Fitters write a circuit number on this piece, which sits on the front of a contactor in an indoor cabinet and must come off again with a small screwdriver. The cover offers two sockets 2.6 deep, open at the back to the contact space, on a horizontal line, 4.3 to each side of the tag's centre: the left one round, 2.0 in diameter, the right one a slot 2.4 wide and 2.0 high. The free field round that centre is 20 wide and 11 high, with a shallow prying notch 6 high cut into the cover from 6.4 to 10 right of centre, and 200,000 tags are needed a year.

The tag carries no load beyond its own grip, so white ABS is enough: it takes a pen or a printed label and moulds cleanly at this volume. It must be a V0 grade, because the ends of the pegs face the contacts.

The plate is 16.4 x 7.8 x 1 mm, which leaves a margin in the free field. Its right edge lies 8.2 mm from the centre, over the middle of the notch, so a blade can get under it. The sides taper by 2 degrees for release from the mould.

Two square pegs hold it. They measure 2.4 mm across the corners, so in the 2.0 mm round socket each corner crushes by 0.2 mm. This grips without a close tolerance. In the slot, which is as wide as the peg, only the upper and lower corners crush at the exact pitch; a small error in pitch lightly crushes one side corner as well. The pegs fill the 2.6 mm depth and have 0.3 mm chamfers to start them.

The part in CadQuery (millimetres):

```python
"""Marker tag."""

import cadquery as cq

TAG_W = 16.4
TAG_H = 7.8
TAG_T = 1
PEG_D, PEG_CRUSH, PEG_PITCH, PEG_L = 2, 0.2, 8.6, 2.6

outline = cq.Sketch().rect(TAG_W, TAG_H).vertices().fillet(0.3)
tag = cq.Workplane("XY").placeSketch(outline).extrude(TAG_T, taper=2)

pegs = (
    cq.Workplane("XY")
    .rarray(PEG_PITCH, 1, 2, 1)
    .polygon(4, PEG_D + 2 * PEG_CRUSH)  # the corners crush in the sockets
    .extrude(-PEG_L)
)

result = tag.union(pegs).faces("<Z").edges().chamfer(0.3)
```
